- Side cover of a desktop printer, over turning shafts and belts that people want to watch.
- 600 a year, two to a machine.
- Datum: middle of the machine's depth, at the top of the lower corner bends; y along the depth, z up.
- It lies on four corner caps at the ends of the 440 mm depth. Each offers a ledge 92 long and 24 high.
- The caps' bends begin at z = 0 and z = 360, and their outside stands 6 proud of the ledges; the surface should run on smoothly.
- M3 threaded inserts in the ledges at y ±174, z 13 and 347.
- The nearest cable is 5 mm inside the ledge plane.
- Load: a hand leaning on the middle, about 30 N.

People want to look in, so the cover is clear acrylic. It is a flat rectangle, and laser cutting gives its outline with a clean edge.

The sheet is 6 mm thick, which brings it level with the bends. It fills the 440 x 360 mm between them, but for a gap of 0.5 mm at the top and at the bottom. As a beam between the screws, 348 mm apart, it gives 30 x 348³ / (48 x 3,000 x 6,462) = 1.4 mm under a leaning hand. A plate held only near its corners gives somewhat more, but the cable is 5 mm away.

Four 3.8 mm holes take M3 screws with 0.8 mm of play. That is for warmth: a sheet 20 K warmer than the frame grows by 348 x 0.00007 x 20 = 0.49 mm between the screws, and 3.4 mm holes would give it only 0.4 mm. The 5.5 mm screw heads still cover the wider holes. The sheet needs room between the bends too, where the same 20 K adds 359 x 0.00007 x 20 = 0.5 mm to its height. At the full 360 mm it would have none, so it is 359 mm high. Of the 1 mm that this leaves, 0.5 mm remains for cutting error. The corners are rounded by 1.5 mm. The wall is the same either way round, so one shape serves both sides.

The model, in FreeCAD:

```python
"""Outer wall, drawn flat: x runs along the depth, y up from the table, z outward. The brief's z = 0 lies at y = 49."""

import FreeCAD as App
import Part
from FreeCAD import Vector

HALF_DEPTH, HEIGHT, FOOT_H = 220, 455, 3
PANEL = 6
CAP_R = 46
CAP_L = 92
CAP_SCREW_IN = 13
CAP_Y = HALF_DEPTH - CAP_L / 2
SIDE_Z = (FOOT_H + CAP_R, HEIGHT - CAP_R)
OUTER_CLEAR = 3.8  # for M3, with play for the acrylic's growth
OUTER_GAP = 0.5  # at the upper and the lower bends, for growth and cutting error
SIDES = (-1, 1)


def patch(us, vs, thickness, radius):
    panel = Part.makeBox(us[1] - us[0], vs[1] - vs[0], thickness, Vector(us[0], vs[0], 0))
    corners = [e for e in panel.Edges if e.BoundBox.ZLength > thickness / 2]
    return panel.makeFillet(radius, corners)


def about(middle, half):
    return (middle - half, middle + half)


def drilled(panel, holes, thickness):
    """Holes through a panel: (x, y, diameter, tapped)."""
    return panel.cut([Part.makeCylinder(d / 2, thickness, Vector(x, y, 0)) for x, y, d, _ in holes])


OUTER_HOLES = [(end * CAP_Y, z, OUTER_CLEAR, False) for end in SIDES for z in (SIDE_Z[0] + CAP_SCREW_IN, SIDE_Z[1] - CAP_SCREW_IN)]

wall = patch(about(0, HALF_DEPTH), (SIDE_Z[0] + OUTER_GAP, SIDE_Z[1] - OUTER_GAP), PANEL, radius=1.5)
wall = drilled(wall, OUTER_HOLES, PANEL)

result = wall
Part.show(result)
```
